- Guides the sliding footplate of an ankle therapy machine, so a therapist can set its depth by hand.
- A bar 12 mm square slides through it over 33 mm. At the far setting the bar's end stands 10.5 mm inside the back end, which is the datum.
- A 6 mm stainless lever holds it from 15 to 21 mm, in an open notch 15.1 mm wide.
- An M5 knob presses on the bar at 14.5 mm, from the side away from the lever. A stainless weld nut for it sits outside.
- Load: a push of 154 N along the bar, 96.5 mm off its axis toward the toes and 44 mm across, so 106 mm off in all and 16.3 N m.
- The footplate's toe is up to 213 mm from the bar and mustn't wobble by more than 2 mm with the knob loose.
- 150 a year, wiped daily.

I look for a stock section that is already a guide, and 15 mm square tube fits the lever's notch. In stainless 304 it welds to lever and nut and needs no paint, which the bar would scrape off.

Length is a matter of wobble and edge load. At 37 mm, the far setting still leaves 26.5 mm of bar inside. The 16.3 N m then presses on the ends with about 16.3 / (0.0265 × 2/3) = 920 N. With a bore of 12.15 mm and the knob loose, the toe would tip 0.15 / 26.5 × 213 = 1.2 mm each way along the bar. The bar also turns in the bore: its flats are 10 mm wide between the rounded corners, so the toe would swing 0.15 / 10 × 213 = 3.2 mm each way to the side. Tightening the knob would take that up, but with the knob loose such a bore misses the 2 mm.

So the bore is 12 H7, and I ask the bar's designer for a bar ground to 12 g6. It must be ground from thicker stock, as drawn 12 mm bar may already be under that size. Their play is 0.035 mm at most. With the knob loose, the toe then swings 0.035 / 10 × 213 = 0.75 mm each way to the side and tips 0.035 / 26.5 × 213 = 0.28 mm each way along the bar, which meets the 2 mm. Stainless on stainless can gall in so close a fit, so the bar goes in greased. The tube starts with a 2 mm wall, so that the broach cuts all round.

Welding would pull such a bore out of true. So the tube is sawn, lever and nut are welded on, and only then is the bore broached to size. The finished wall is 1.5 mm, too thin for a good M5 thread, so the thread is tapped through nut and wall together.

CAD program (FreeCAD, mm):

```python
"""Bar socket. Once lever and nut are welded on, the knob's thread is tapped through nut and wall, and then the bore is broached."""

import FreeCAD as App
import Part
from FreeCAD import Vector

BAR_SIZE = 12
SOCKET_SIZE, SOCKET_BORE, SOCKET_N, SOCKET_LENGTH, SOCKET_KNOB_N = 15, BAR_SIZE + 0.01, -178, 37, -163.5  # the bore is 12 H7, for a bar ground to 12 g6; the tube starts with a 2 mm wall

socket = Part.makeBox(SOCKET_LENGTH, SOCKET_SIZE, SOCKET_SIZE, Vector(0, -SOCKET_SIZE / 2, -SOCKET_SIZE / 2))
bore = Part.makeBox(SOCKET_LENGTH, SOCKET_BORE, SOCKET_BORE, Vector(0, -SOCKET_BORE / 2, -SOCKET_BORE / 2))
socket = socket.cut(bore)
knob_hole = Part.makeCylinder(5 / 2, SOCKET_SIZE, Vector(SOCKET_KNOB_N - SOCKET_N, 0, 0))
socket = socket.cut(knob_hole)

result = socket
Part.show(result)
```
